This plate closes the top of a spraying drone's six-sided body and carries its electronics. Millimetres from the body's centre; 150 a year.

- Six arm forks at 0°, 60° and so on: M3 screws at radius 143 and 168, 13 to each side. Each fork rises above the plate from radius 174.
- Six side rails at 30°, 90° and so on: outer face at 152, M3 screws at 147, 55 to each side.
- M4 spacers: (±92, ±78), (±22, ±118).
- M3 units on top: (91 and 121, −14), (89 and 119, 24), (−63 and −107, 25 and −67), (−54 and −100, 41 and 83).
- Two 20 wide straps round a 77 wide pack, at y = ±66.
- A grommet for a 10 hole at (−44, 118).
- Hand access to a central board below; leads pass at x = −51 to −46 and 47 to 62.
- Each arm lifts 45 N at radius 500. A second plate lies 28 below.

With a second plate 28 mm below, each arm's lift reaches this one as a force in its own plane: 45 N × 332 mm / 28 mm, about 530 N. At the outer fork screws a 35 mm tab less two 3.4 mm holes leaves 42 mm² in 1.5 mm sheet, so the stress is 13 MPa. Thin 7075 is therefore enough.

The outline is a hexagon, 152 mm to each flat, with a square-ended tab over each fork. The tabs end at 173.5 mm, just short of the forks' raised part, and their roots have 4 mm radii.

A 128 × 100 mm hatch gives access to the board. It sits 8 mm off centre because the power leads need more room on the +x side; both groups of leads clear its edges by at least 5 mm. Four slots of 24 × 4 mm take the straps. The laser cuts outline, hatch, slots and holes together, so all these openings need no tooling.

The model, in CadQuery:

```python
"""Upper plate."""

from math import cos, hypot, radians, sin
import cadquery as cq

CLEAR = {3: 3.4, 4: 4.5}
ARM_COUNT = 6
PLATE = 1.5
APOTHEM = 152
RAIL_SCREW_IN = 5
RAIL_SCREWS = (-55, 55)
GEAR_POSTS = [(sx * 92, sy * 78) for sx in (1, -1) for sy in (1, -1)]
TRAY_POSTS = [(sx * 22, sy * 118) for sx in (1, -1) for sy in (1, -1)]
GROMMET_AT = (-44, 118)  # in both plates, for the leads to pump, valve and meter
HATCH = (128, 100, 30)
HATCH_X = 8
STOP_R = 178
FORK_W = 35
FORK_SCREWS = [(x, y) for x in (-35, -10) for y in (-13, 13)]
RIDGE_T = 4
PLATE_TIP = STOP_R - RIDGE_T - 0.5
BATTERY = (77, 193, 66)
STRAP_Y, STRAP_W, STRAP_T = (66, -66), 20, 1.2
AUX_AT = (-77, 62)
AUX_HOLES = [(sx * 23, sy * 21) for sx in (1, -1) for sy in (1, -1)]
DECK_AT = (-85, -21)
DECK_HOLES = [(sx * 22, sy * 46) for sx in (1, -1) for sy in (1, -1)]
MODULE_AT = (104, 24)
FUSE_AT = (106, -14)
UNIT_SCREWS = [(15, 0), (-15, 0)]
GROMMET_HOLE = 10


def polar(r, angle, across=0.0):
    a = radians(angle)
    return r * cos(a) - across * sin(a), r * sin(a) + across * cos(a)


ARM_ANGLES = [360 / ARM_COUNT * k for k in range(ARM_COUNT)]
RAIL_ANGLES = (30, 150, 210, 330, 270, 90)  # the last two have a port
FORK_HOLES = [polar(STOP_R + x, a, y) for a in ARM_ANGLES for x, y in FORK_SCREWS]
RAIL_HOLES = [polar(APOTHEM - RAIL_SCREW_IN, a, t) for a in RAIL_ANGLES for t in RAIL_SCREWS]
STRAP_SLOTS, STRAP_SLOT = [(sx * (BATTERY[0] + STRAP_T) / 2, y) for sx in (1, -1) for y in STRAP_Y], (4, STRAP_W + 4)
AUX_POSTS = [(AUX_AT[0] + x, AUX_AT[1] + y) for x, y in AUX_HOLES]
DECK_POSTS = [(DECK_AT[0] + x, DECK_AT[1] + y) for x, y in DECK_HOLES]
UNIT_HOLES = [(unit[0] + x, unit[1] + y) for unit in (FUSE_AT, MODULE_AT) for x, y in UNIT_SCREWS]
UPPER_HOLES = {CLEAR[3]: FORK_HOLES + RAIL_HOLES + AUX_POSTS + DECK_POSTS + UNIT_HOLES, CLEAR[4]: GEAR_POSTS + TRAY_POSTS, GROMMET_HOLE: [GROMMET_AT]}


def plate_blank():
    """A hexagon with a tab over each fork."""
    half = radians(180 / ARM_COUNT)
    root = (APOTHEM - FORK_W / 2 * sin(half)) / cos(half)  # where a tab leaves the hexagon
    tab = [(root, -FORK_W / 2), (PLATE_TIP, -FORK_W / 2), (PLATE_TIP, FORK_W / 2), (root, FORK_W / 2)]
    return (
        cq.Workplane("XY")
        .polyline([polar(x, a, y) for a in ARM_ANGLES for x, y in tab])
        .close()
        .extrude(PLATE)
        .edges("|Z")
        .filter(lambda e: hypot(e.Center().x, e.Center().y) < PLATE_TIP)
        .fillet(4)
    )


def drilled(body, holes, thickness=PLATE):
    for d, places in holes.items():
        body = body.cut(cq.Workplane("XY").pushPoints(places).circle(d / 2).extrude(thickness))
    return body


hatch = (
    cq.Workplane("XY")
    .center(HATCH_X, 0)
    .rect(HATCH[0], HATCH[1])
    .extrude(PLATE)
    .edges("|Z")
    .fillet(HATCH[2])
)
straps = cq.Workplane("XY").pushPoints(STRAP_SLOTS).slot2D(STRAP_SLOT[1], STRAP_SLOT[0], 90).extrude(PLATE)

plate = drilled(plate_blank(), UPPER_HOLES).cut(hatch).cut(straps)

result = plate
```
